- Deck and right side of a machine base; a tall mast stands on the deck.
- Datum: x from the centreline, y from the base front, z from the floor.
- Supports: steel flanges under the deck at z = 380.5, flat from x = ±59 to ±108, y = 20 to 510.
- Mast screws M8: x = ±66, y = 45, 290, 495. Buffer studs: (±66, 401) and (0, 155).
- Belt, 25 wide, passes at y = 255 and 395. Cable at (82, 235). A 12 mm rod at (0, 685).
- Wheel axles end at x = 333.5, y = 100 and 738, z = 91, tapped M10.
- Side access panel: 666 x 207, centre y = 416, z = 208, M5 screws 11 from its edges.
- Chain holes in the side: two of 5 mm, y = 390 and 415, z = 327.
- Rear wall slopes 45 degrees from y = 720 at the top to y = 825, z = 277.
- A removable left cover starts at x = −113.
- Powder dust. 60 a year.

The mast stands on the flanges, so the deck is only squeezed between them and need not span. That allows 1.5 mm steel sheet, laser-cut and folded.

One sheet forms deck, shoulder and side. Two 45 degree bends make a 35 mm shoulder, which stiffens the long edge without a seam. The side hangs to 79 mm above the floor, lies against the axle ends and is screwed there. The left edge stops at x = −112, leaving 1 mm to the removable cover.

A 60 x 200 mm window passes both belt runs, and 11 mm holes clear the mast screws. The side opening is 620 x 161 mm, so the panel laps it by 23 mm all round; six holes take clinch nuts for its screws. At the rear, deck, shoulder and side are each trimmed square to their own face to follow the slope.

The model, in build123d:

```python
"""Hood."""

import functools
import math
from build123d import *

HOOD_T = 1.52
TRACK_T = 2.66
CLEAR = {3: 3.4, 4: 4.5, 5: 5.5, 6: 6.6, 8: 9, 10: 11, 12: 13}  # clearance holes
CLINCH = {5: (6.4, 8.7, 2)}  # self-clinching nuts: hole, body, height
TIE_H = 28
RAIL_FLOOR = TIE_H + TRACK_T
BASE_W, BASE_L, BASE_BOTTOM, BASE_TOP = 670, 825, 79, 382
SHOULDER, SLOPE, HOOD_R = 35, 105, 4.5
SIDE_PANEL, SIDE_PANEL_Y, SIDE_PANEL_Z = (666, 207), 416, 208
PANEL_EDGE = 11
PANEL_LAP = 23
CHAIN_HOLES = [(390, 327), (415, 327)]
COVER_SEAM_X = -112
WHEEL_D = 120
WHEEL_YS = (100, 738)
AXLE_Z = RAIL_FLOOR + WHEEL_D / 2
BEAM_YS = (140, 480, 685)
LOCK_Y = BEAM_YS[2]
DRIVE_Y = 325
GUIDE_Y = 155
FOOT_SCREWS = [(x, y) for x in (-66, 66) for y in (45, 290, 495)]
BELT_WINDOW = (60, 200)
CABLE_WAY = (82, 235)
CABLE_WAY_D = 14
WEIGHT_BUFFERS = [(-66, 401), (66, 401)]
FRONT, SIDE = Plane.XZ, Plane.YZ  # FRONT faces -y, SIDE faces +x
CUT = Mode.SUBTRACT


def outline(*corners, r=0):
    """A sketch through the corners, which are rounded by r."""
    with BuildSketch() as sketch:
        Polygon(*corners, align=None)
        if r:
            fillet(sketch.vertices(), r)
    return sketch.sketch


def folded(points, t, r=None):
    """The section of a folded sheet: the points run along one face, the metal lies to their left, r is the inside radius."""
    near = [Vector(p) for p in points]
    ways = [(b - a).normalized() for a, b in zip(near, near[1:])]
    lefts = [Vector(-way.Y, way.X) for way in ways]
    far = [p + (m + n) * (t / (1 + m.dot(n))) for p, m, n in zip(near, lefts[:1] + lefts, lefts + lefts[-1:])]
    with BuildSketch() as section:
        Polygon(*near, *far[::-1], align=None)
        for p, q, a, b in zip(near[1:], far[1:], ways, ways[1:]):
            inner, outer = (q, p) if a.cross(b).Z > 0 else (p, q)
            fillet(section.vertices().sort_by_distance(inner)[0], r or t)
            fillet(section.vertices().sort_by_distance(outer)[0], (r or t) + t)
    return section.sketch


def pad(plane, sketch, start, end, mode=Mode.ADD):
    """Extrudes a sketch between two heights over its plane."""
    extrude(plane.offset(start) * sketch, amount=end - start, dir=plane.z_dir, mode=mode)


def window(plane, centre, size, r, start=-1000, end=1000):
    """Cuts a rectangle with round corners."""
    with BuildSketch() as sketch:
        with Locations(centre):
            RectangleRounded(*size, r)
    pad(plane, sketch.sketch, start, end, CUT)


def holes(plane, points, d, depth=None):
    with Locations(*[plane.location * Pos(u, v) for u, v in points]):
        Hole(d / 2, depth)


def block(xs, ys, zs, mode=Mode.ADD):
    with Locations(tuple(sum(span) / 2 for span in (xs, ys, zs))):
        Box(*[abs(b - a) for a, b in (xs, ys, zs)], mode=mode)


def panel_screws(size, centre=(0, 0)):
    return [(centre[0] + u * (size[0] / 2 - PANEL_EDGE), centre[1] + v * (size[1] / 2 - PANEL_EDGE)) for v in (-1, 1) for u in (-1, 0, 1)]


def panel_opening(plane, size, centre):
    window(plane, centre, (size[0] - 2 * PANEL_LAP, size[1] - 2 * PANEL_LAP), 12)
    holes(plane, panel_screws(size, centre), CLINCH[5][0])


@functools.cache
def hood_shell():
    """Deck, shoulders and sides of the base."""
    w, knee = BASE_W / 2, BASE_TOP - SHOULDER
    top_end, knee_end = BASE_L - SLOPE, BASE_L - SLOPE + SHOULDER + 3
    bend = (HOOD_R + HOOD_T) * math.tan(math.radians(22.5))
    with BuildPart() as hood:
        pad(FRONT, folded([(w, BASE_BOTTOM), (w, knee), (w - SHOULDER, BASE_TOP), (SHOULDER - w, BASE_TOP), (-w, knee), (-w, BASE_BOTTOM)], HOOD_T, HOOD_R), -BASE_L, 0)
        # the rear slope, cut square to each face
        block((SHOULDER - w, w - SHOULDER), (top_end, BASE_L), (knee, BASE_TOP), CUT)
        pad(SIDE, outline((knee_end, BASE_TOP), (knee_end, knee - 3), (BASE_L, BASE_TOP - SLOPE), (BASE_L, BASE_TOP)), -w, w, CUT)
        across = SHOULDER * math.sqrt(2) - bend
        for s in (-1, 1):
            shoulder = Plane((s * (w - SHOULDER), 0, BASE_TOP), x_dir=(s, 0, -1), z_dir=(1, 0, s))
            pad(shoulder, outline((-5, top_end), (bend, top_end), (across, knee_end), (across, BASE_L), (-5, BASE_L)), -8, 8, CUT)
        panel_opening(SIDE, SIDE_PANEL, (SIDE_PANEL_Y, SIDE_PANEL_Z))
        holes(SIDE, [(y, AXLE_Z) for y in WHEEL_YS], CLEAR[10])
        holes(SIDE, CHAIN_HOLES, 5)
        window(Plane.XY, (0, DRIVE_Y), BELT_WINDOW, 8)
        holes(Plane.XY, FOOT_SCREWS + WEIGHT_BUFFERS, 11)
        holes(Plane.XY, [CABLE_WAY, (0, GUIDE_Y)], CABLE_WAY_D + 4)
        holes(Plane.XY, [(0, LOCK_Y)], 16)
    return hood.part


with BuildPart() as hood:
    add(hood_shell())
    split(bisect_by=SIDE.offset(COVER_SEAM_X), keep=Keep.TOP)

result = hood.part
```
